- Fixes light instrument beams to the frame rails of a rover.
- Datum: rail's centre line at its top face, under the beam's centre line; x along the beam, outward; y along the rail.
- Rail: 20 mm wide, with a 6 mm slot along its top that takes M4 nuts.
- Beam: 10 mm wide, crossing above the rail, with a 3 mm slot along its underside that takes M3 bolts. The M3 nuts, 5.5 mm across flats, need room below, beside the rail.
- Four hold beams that cross the left and right rails. Two hold a short beam that runs parallel to its rail, just inboard of it. Positions are adjusted by hand.
- Load: up to 5 N each, from about 1 kg of instruments.
- Six a rover, so 1,800 a year; indoors, often handled.

A flat plate with one hole for each slot is enough. It lies between rail and crossing beam, so that beam's weight passes straight down through it.

The M3 hole is 15.5 mm inboard of the rail's centre line. Its nut then hangs beside the rail with 2 mm to spare, and the parallel beam sits over the same hole. The M4 hole lies on the rail's centre line, 18 mm from the crossing beam's, which leaves 9 mm between screw head and beam for the key. A 33 x 32 mm outline with 3 mm corners encloses both.

Being flat, the bracket can be turned over to serve the other side, so one shape does for all six. At 5 N strength hardly matters; 1.5 mm sheet is stiff enough to stay flat under the screws. I use 304 stainless, laser cut and tumbled, because it needs no coating that sliding along the rail would scratch.

The model, in OpenSCAD:

```openscad
// Beam bracket. The origin lies on the rail's centre line under the beam; turned over, it serves the other side.

$fn = 96;

clear_m3 = 3.4;  // clearance holes, ISO 273 medium
clear_m4 = 4.5;
rail = 20;
beam = 10;
bracket_w = 33;
bracket_l = 32;
bracket_t = 1.5;
bracket_r = 3;
bracket_inset = 15.5;  // the beam's bolt lies inboard of the rail, the rail's screw beside the beam
bracket_reach = 18;

module bracket() {
    linear_extrude(bracket_t)
        difference() {
            translate([rail / 2 - bracket_w, beam / 2 - bracket_l])
                offset(r = bracket_r) offset(delta = -bracket_r)
                    square([bracket_w, bracket_l]);
            translate([-bracket_inset, 0])
                circle(d = clear_m3);
            translate([0, -bracket_reach])
                circle(d = clear_m4);
        }
}

bracket();
```
